Waste-water tank of a floor robot's station, lifted out and emptied by hand. Datum: centre of the underside; x across, y rear, z up.
- Hold at least 3 litres. Air is drawn out at 5 kPa, 12 at most.
- It drops onto two spigots at (42, 45) and (14, 45), 9 mm high, with seals 11.5 mm across. Inside, pipes of 14 mm bore stand over them from z 4.
- Up to z 8 the foot passes between guides 120 mm (x) and 166 mm (y) apart.
- The lid's 5 mm foam seal has its back at z 232 and wants about 30% squeeze. The lid turns on a 2.5 mm pin at y 97, z 215, with lugs at |x| 14 to 20.
- The lid's latch plate has its inner face at y −95.7 and a window 18.6 mm wide, z 204 to 209.
- The lid's skirt hangs round the rim down to z 215.7, and is 134.8 × 180.8 mm inside. Ribs in the lid reach into the mouth down to z 223.4 and hold the rim against the vacuum: four a side at |x| 64.5, and one in front at y −87.5.
- The handle is on the lid, so catch and hinge lugs lift the full tank, about 40 N.
- A 6 × 2 mm magnet sits at (30, 10), flush underneath.
- Room: 141 mm wide, 100 mm ahead. Behind, the station's cover stands at y 91 up to z 203.
- 60,000 a year.

A deep, tough, watertight box at this volume is an ABS injection moulding. The sides taper 2°, which frees the long core and gives a foot of 119 × 165 mm that finds its way between the guides.

Walls are 2.0 mm and the floor 2.2 mm. The rim ends at z 228.4, which leaves 3.6 mm for the 5 mm foam, a squeeze of 28%. A flange below the rim stiffens the mouth.

Each port is an 11.1 mm bore with a flared entry, so the seal's bead is squeezed as the tank drops. Outside, the same boss is 14.1 mm across and carries the pipe. The hinge lugs start at |x| 20.3, just outside the lid's. The catch is 18 mm wide with a ramp that draws the lid down. Half of the full tank, 20 N, hangs on it 7 mm out from the wall. Half of the seal's push comes on top: soft foam gives about 0.03 MPa at this squeeze, or 29 N on a rim 1.6 mm wide and 600 mm round. Together that is about 35 N, and 4.3 MPa at the catch's root of 28 × 3.5 mm, which ABS bears easily. Slides form lugs and catch.

The large flat walls will bow inward under vacuum. At the front and sides of the rim the lid's ribs stop them after about 0.7 mm; the back has none. How far they bow elsewhere, and whether the seal follows, must be tested at 12 kPa.

The part in CadQuery (millimetres):

```python
"""Dirty tank."""

import math
import cadquery as cq

DRAFT, DEEP = 1, 0.6  # degrees; DEEP in and round the ports
TANK_WIDE, TANK_LONG, TANK_HIGH, TANK_R, TANK_BACK_R, TANK_TAPER = 134, 180, 219, 22, 15, 2
TANK_RIM_Z = 228.4
LID_HINGE = (97, 215)
LATCH_HINGE = (-95.5, 223)
DIRTY_PORTS = [(42, 45), (14, 45)]
DIRTY_MAGNET = (30, 10)


def polar(r, angle, x=0, y=0):
    return x + r * math.cos(math.radians(angle)), y + r * math.sin(math.radians(angle))


def belt(work, circles):
    """The outline round circles (x, y, radius), listed anticlockwise."""
    pairs = list(zip(circles, [*circles[1:], circles[0]]))
    normals = [math.degrees(math.atan2(b[1] - a[1], b[0] - a[0]) - math.acos((a[2] - b[2]) / math.dist(a[:2], b[:2]))) for a, b in pairs]
    for k, (x, y, r) in enumerate(circles):
        sweep = (normals[k] - normals[k - 1]) % 360
        start, middle, end = (polar(r, normals[k] - sweep * f, x, y) for f in (1, 0.5, 0))
        work = work.lineTo(*start) if k else work.moveTo(*start)
        work = work.threePointArc(middle, end)
    return work.close()


def tank_plan(inset=0):
    return (
        cq.Sketch()
        .rect(TANK_WIDE - 2 * inset, TANK_LONG - 2 * inset)
        .vertices("<Y")
        .fillet(TANK_R - inset)
        .reset()
        .vertices(">Y")
        .fillet(TANK_BACK_R - inset)
        .reset()
    )


def tank_prism(inset, start, end, draft=DRAFT):
    return cq.Workplane(origin=(0, 0, start)).placeSketch(tank_plan(inset)).extrude(end - start, taper=draft)


def posts(points, d, start, end, draft=DRAFT):
    return cq.Workplane(origin=(0, 0, start)).pushPoints(points).circle(d / 2).extrude(end - start, taper=draft)


def tank(ports):
    front, (hinge_y, hinge_z) = -TANK_LONG / 2, LID_HINGE
    body = tank_prism(0, TANK_HIGH - 3.5, 0, TANK_TAPER).faces("<Z").edges().fillet(4)
    body = body.union(tank_prism(-0.1, TANK_HIGH - 3.5, TANK_RIM_Z, 1.5))  # rim
    body = body.union(tank_prism(-2.2, TANK_HIGH - 3.5, TANK_HIGH - 6))  # flange

    # the latch's catch, in its finger frame
    frame = (
        cq.Workplane(origin=(0, front - 0.6, 162))
        .box(50, 4.1, TANK_HIGH - 5 - 162, centered=(True, False, False))
        .edges("|Y")
        .edges("<Z")
        .fillet(9)
    )
    opening = (
        cq.Workplane(origin=(0, front - 1, 163.6))
        .box(46.8, 5, 60, centered=(True, False, False))
        .edges("|Y")
        .edges("<Z")
        .fillet(7.4)
    )
    body = body.union(frame.cut(opening))
    ramp = (
        cq.Workplane("YZ")
        .polyline([(front + 2, 204), (front - 7.8, 204), (front - 9.7, 206), (front - 9.7, 207.5), (front + 2, 207.5)])
        .close()
        .extrude(9, both=True)
    )
    body = body.union(ramp)  # its ramp draws the lid down
    stop_y = LATCH_HINGE[0] - 0.1
    stop = cq.Workplane(origin=(0, stop_y, 204)).box(28, front + 2 - stop_y, 3.5, centered=(True, False, False))
    body = body.union(stop)  # the latch shuts against it, past centre

    for x in (20.3, -26.3):
        lug = belt(
            cq.Workplane("YZ", origin=(x, 0, 0)),
            [(hinge_y, hinge_z, 3), (-front + 0.6, hinge_z - 1.4, 1), (-front + 0.2, hinge_z - 6, 2)],
        ).extrude(6)
        body = body.union(lug)

    body = body.cut(tank_prism(1.9, TANK_HIGH, 2.2, TANK_TAPER).faces("<Z").edges().fillet(2))
    body = body.cut(tank_prism(1.9, TANK_HIGH, TANK_RIM_Z, -0.55))
    pin = cq.Workplane("YZ").moveTo(*LID_HINGE).circle(2.65 / 2).extrude(27, both=True)
    body = body.cut(pin)  # the pin turns in these lugs

    body = body.union(posts(ports, 14.1, 1, 14, DEEP))
    body = body.cut(posts(ports, 11.1, 0, 14, DEEP))
    return body.cut(posts(ports, 12.8, 0, 1.5, 30))  # lead-in


result = (
    tank(DIRTY_PORTS)
    .union(posts([DIRTY_MAGNET], 10, 1, 4))
    .cut(posts([DIRTY_MAGNET], 6.1, 0, 2, 0))  # tells the station that the tank is in
)
```
